Design the cover that closes the side of a tracked pool cleaner, inside the track loop. One piece must fit both sides, so 80,000 a year.

Datum: the cover's inner edge plane, with the front axle as origin and the line to the rear axle, 289.9 mm away, as the long axis. The track's inner face runs at 61.3 mm radius round the front axle and 31.4 mm round the rear. Wheel faces turn 2.5 mm inward of the datum; a screw head on the front axle stands 0.2 mm outward.

The chassis offers four round sockets, 8.1 mm, with seats 26.5 mm inward, at 100 mm along and 22 mm either side, and at 168 and 15 mm. It also has two windows on the long axis, 11 mm wide, from 78.7 to 82.5 mm and from 189.5 to 193.3 mm along. The wall's inner face is 45.5 mm inward at the first and 50.2 mm at the second.

With the robot opened, dealers reach the windows from inside to take the cover off. Laid on its side, the robot puts 75 N on it. Sun and chlorine.

The outline is two arcs joined by tangents, 0.6 mm inside the track, and symmetrical about the long axis so that it fits left and right. ASA stands the sun, and a simple two-part mould with slides for the barbs makes it.

The dish is 5.5 mm high with a 2.5 mm floor, which leaves more than 2 mm over the screw head. Four cored pillars stand on the chassis's seats, so a push of 75 N goes down them at about 19 N each, and the clips only hold.

Each clip is a 2.4 mm blade with a 1 mm barb, reaching through its window. A 1.5 mm gusset stiffens it to 27 mm below the datum, which keeps the barb engaged until it is pressed back from inside. About 19 mm of the shorter blade is left to bend: 1.5 × 2.4 × 1 / 19² is 1% strain. Two long ribs stiffen the floor between the wheels.

The model, in FreeCAD:

```python
"""Side cover."""

import math

import FreeCAD as App
import Part
from FreeCAD import Vector

WALL = 2.5
FIT_DRAFT = 0.6  # on bores, journals, ribs and teeth
SIDES = (-1, 1)
TRACK_PITCH, TRACK_TEETH, FRONT_TEETH, REAR_TEETH = 9.4, 94, 42, 22
BELT_IN = 1.5
BELT_OUT = 2
TREAD_H = 4
FRONT_R, REAR_R = FRONT_TEETH * TRACK_PITCH / (2 * math.pi), REAR_TEETH * TRACK_PITCH / (2 * math.pi)
FRONT_Z, REAR_Z = FRONT_R + BELT_OUT + TREAD_H, REAR_R + BELT_OUT + TREAD_H
SIDE_COVER_X, SIDE_COVER_H = 204.5, 5.5
CLIPS_AT, PILLARS_AT = (80, 192), ((100, 22), (168, 15))  # along the line of the axles, and beside it
PILLAR_X, PILLAR_D, CLIP_T, CLIP_W = 178, 8, 2.4, 10
CLIP_BARB, GUSSET_L, GUSSET_H = 1, 22, 30  # a gusset behind each long clip keeps its barb in the chassis


def wheelbase():
    """The distance between the axles, measured along the floor, at which the stretched track has the wheels' pitch."""
    step, span = FRONT_R - REAR_R, 290
    for _ in range(20):
        span = (TRACK_TEETH * TRACK_PITCH - math.pi * (FRONT_R + REAR_R) - 2 * step * math.atan2(step, span)) / 2
    return span


REAR_Y = wheelbase()
AXLE_SLOPE = math.degrees(math.atan2(FRONT_Z - REAR_Z, REAR_Y))
AXLE_SPAN = math.hypot(REAR_Y, FRONT_Z - REAR_Z)
TUB_WALL = 2.7
TUB_DATUM = 144
TUB_DRAFT = 0.6
TUB_HALF = [(0, -35, 400), (162.6, -17, 36), (162.6, 165, 300), (140, 304, 50), (0, 313, 900)]  # half the chassis's plan, at the height TUB_DATUM


def slope(angle):
    return math.tan(math.radians(angle))


def polar(radius, angle, z=0):
    return Vector(radius * math.cos(math.radians(angle)), radius * math.sin(math.radians(angle)), z)


def polygon(points):
    return Part.Face(Part.makePolygon(points + points[:1]))


def solid(faces):
    return Part.makeSolid(Part.makeShell(faces))


def peg(u, v, d, z0, z1, draft=FIT_DRAFT):
    """A round boss or hole, d across at z0, narrowing by the draft toward z1."""
    height = abs(z1 - z0)
    return Part.makeCone(d / 2, d / 2 - height * slope(draft), height, Vector(u, v, z0), Vector(0, 0, 1 if z1 > z0 else -1))


def rib(a, b, thick, z0, z1, draft=FIT_DRAFT):
    """A drafted rib from a to b, thick at its root z0."""
    a, b = Vector(a[0], a[1], 0), Vector(b[0], b[1], 0)
    along = (b - a).normalize()
    side = Vector(-along.y, along.x, 0)

    def section(z, inset):
        start, end = a + along * inset + Vector(0, 0, z), b - along * inset + Vector(0, 0, z)
        half = side * (thick / 2 - inset)
        return [start - half, end - half, end + half, start + half]

    low, high = section(z0, 0), section(z1, abs(z1 - z0) * slope(draft))
    sides = [polygon([low[k - 1], low[k], high[k], high[k - 1]]) for k in range(4)]
    return solid([polygon(low), polygon(high)] + sides)


def side_view(points):
    """A profile of (x, z), extruded to both sides of the middle."""
    return polygon([Vector(x, -CLIP_W, z) for x, z in points]).extrude(Vector(0, 2 * CLIP_W, 0))


def teardrop(big, small, z, span=AXLE_SPAN):
    """Two arcs round the axles, joined by their tangents; the front axle is the origin."""
    lean = math.degrees(math.asin((big - small) / span))
    front = [polar(big, a, z) for a in (90 - lean, 180, 270 + lean)]
    rear = [polar(small, a, z) + Vector(span, 0, 0) for a in (lean - 90, 0, 90 - lean)]
    return front, rear


def clip_catch(along, way):
    """How far from the middle a side cover's barb meets the inside of the chassis."""
    reach = along + way * (CLIP_T / 2 + CLIP_BARB)
    point = Vector(0, reach * math.cos(math.radians(AXLE_SLOPE)), FRONT_Z - reach * math.sin(math.radians(AXLE_SLOPE)))
    return tub_side(point.y, point.z) - TUB_WALL - 0.15


def make_side_cover():
    """z = 0 is its inner edge; the same piece fits both sides."""
    big, small = FRONT_R - BELT_IN - 0.6, REAR_R - BELT_IN - 0.6
    lean = math.degrees(math.asin((big - small) / AXLE_SPAN))
    up = Vector(0, 0, 1)

    def dish(*steps):
        outlines = [teardrop(big - inset, small - inset, z) for inset, z in steps]
        faces = []
        for front, rear in (outlines[0], outlines[-1]):
            faces.append(Part.Face(Part.Wire([
                Part.Arc(*front).toShape(),
                Part.LineSegment(front[2], rear[0]).toShape(),
                Part.Arc(*rear).toShape(),
                Part.LineSegment(rear[2], front[0]).toShape(),
            ])))
        for (front0, rear0), (front1, rear1) in zip(outlines, outlines[1:]):
            faces.append(Part.LineSegment(front0[0], front1[0]).toShape().revolve(Vector(0, 0, 0), up, 180 + 2 * lean))
            faces.append(polygon([front0[2], rear0[0], rear1[0], front1[2]]))
            faces.append(Part.LineSegment(rear0[0], rear1[0]).toShape().revolve(Vector(AXLE_SPAN, 0, 0), up, 180 - 2 * lean))
            faces.append(polygon([rear0[2], front0[0], front1[0], rear1[2]]))
        return solid(faces)

    floor = SIDE_COVER_H - WALL
    cover = dish((0, 0), (0.2, 3), (0.8, 3.5), (5.5, 3.8), (9, SIDE_COVER_H))
    cover = cover.cut(dish((2, 0), (2.1, 1.2), (6, 1.4), (9.5, floor)))

    (first, wide), (second, narrow) = PILLARS_AT
    added = [rib((first - 25, s * (wide + 2.6)), (second + 50, s * (narrow - 5.1)), 1.5, floor + 0.5, -1) for s in SIDES]
    bores = []
    for along, beside in PILLARS_AT:
        for s in SIDES:
            added.append(peg(along, s * beside, PILLAR_D + 0.5, floor + 0.5, PILLAR_X - SIDE_COVER_X))
            bores.append(peg(along, s * beside, PILLAR_D - 3, PILLAR_X - SIDE_COVER_X, floor))

    for along, way in zip(CLIPS_AT, SIDES):
        catch, t = clip_catch(along, way) - SIDE_COVER_X, CLIP_T / 2
        blade = [(-t - 0.7, floor + 0.5), (t + CLIP_BARB + 0.1, floor + 0.5), (t + CLIP_BARB, -2), (t, -2.3), (t, catch),
                 (t + CLIP_BARB, catch), (t + CLIP_BARB, catch - 1), (t - 1, catch - 5), (-t, catch - 5)]
        width = rib((along - 9, 0), (along + 9, 0), CLIP_W + 1, floor + 0.5, catch - 5)
        added.append(side_view([(along + way * u, z) for u, z in blade]).common(width))

    (front, rear), root, tip = CLIPS_AT, floor + 0.5, floor - GUSSET_H
    spine = [(front, root), (front, tip), (front + GUSSET_L, -1), (rear - GUSSET_L, -1), (rear, tip), (rear, root)]
    added.append(side_view(spine).common(rib((front, 0), (rear, 0), 1.5, root, tip)))

    cover = cover.multiFuse(added).removeSplitter()
    for bore in bores:
        cover = cover.cut(bore)
    return cover.removeSplitter()


def tub_inset(z):
    return (TUB_DATUM - z) * slope(TUB_DRAFT)


def tub_side(y, z):
    """How far the outside of the chassis's side lies from the middle."""
    (x0, y0, _), (x1, y1, _) = TUB_HALF[2:4]
    return x0 + (x1 - x0) * max(y - y0, 0) / (y1 - y0) - tub_inset(z)


result = make_side_cover()
Part.show(result)
```
